This part carries an outer wing panel on the centre panel of a hand-launched drone. Take the middle of the joint as datum.

The two panels' end faces are 0.2 apart. Behind each is a sleeve with a 14.2 mm bore, 150 deep, in line with the other. Your part stays bonded in the outer panel and slides into the centre panel at every rigging.

There an M3 screw locks it, through a 5.5 mm hole in the sleeve, 130 from the sleeve's mouth. The screw reaches 17.2 mm in from the sleeve's 16 mm outside, and there's no room for a nut.

At 4 g the panel lifts 75 N, 425 mm out. The parachute landing is worse: we estimate 87 N·m at the joint. It must not take a set. Mass counts, and it gets wet. 80 a year.

The landing decides the section. With 14 mm outside, a 2.5 wall gives a section modulus of 223 mm³, so 87 N·m makes 390 MPa. Drawn 7075-T6 yields at about 455. A 1.5 wall would see 520 and stay bent. The lift at 4 g makes only 32 N·m, or 143 MPa. The margin in the landing is small, and a drop test should confirm the 87 N·m.

The tube is sawn to 298, so each end stops about 1 short of its sleeve's end. The free end has a 1 mm outside chamfer, to find the sleeve's mouth.

The lock's thread is M3 straight through both walls, 130.1 from the middle of the joint. Each wall gives 2.5 of thread, so no nut is needed. That far in, the tube hardly bends, so the hole does not weaken it where it matters. Anodising protects it against damp.

CAD program (build123d, mm):

```python
"""Wing joiner. Its free end, at -y, is locked where it hardly bends. It is bonded into the outer panel last, while it is locked in the centre one and the panels are mated."""

from build123d import *

JOINT_GAP = 0.2
SLEEVE_L = 150
JOINER_D = 14
JOINER_WALL = 2.5
LOCK_Y = 130
JOINER_CHAMFER = 1
Y = Vector(0, 1, 0)
Z = Vector(0, 0, 1)
CUT = Mode.SUBTRACT
UP = (Align.CENTER, Align.CENTER, Align.MIN)


def at(origin, up=Z, along=None):
    """The place whose z points up and whose x points along."""
    return Plane(origin, x_dir=along, z_dir=up).location


def boss(start, way, diameter, length, mode=Mode.ADD):
    """A cylinder from a point along a direction."""
    with Locations(at(start, way)):
        Cylinder(diameter / 2, length, align=UP, mode=mode)


def hole(start, way, diameter, depth):
    boss(start, way, diameter, depth, CUT)


def tube(diameter, bore, length):
    """A tube along y, about its middle."""
    with BuildPart() as piece:
        boss((0, -length / 2, 0), Y, diameter, length)
        if bore:
            hole((0, -length / 2, 0), Y, bore, length)
    return piece.part


with BuildPart() as joiner:
    add(tube(JOINER_D, JOINER_D - 2 * JOINER_WALL, 2 * SLEEVE_L - 2))
    chamfer(joiner.faces().sort_by(Axis.Y)[0].outer_wire().edges(), JOINER_CHAMFER)
    hole((0, -LOCK_Y - JOINT_GAP / 2, -JOINER_D), Z, 3, 2 * JOINER_D)

result = joiner.part
```
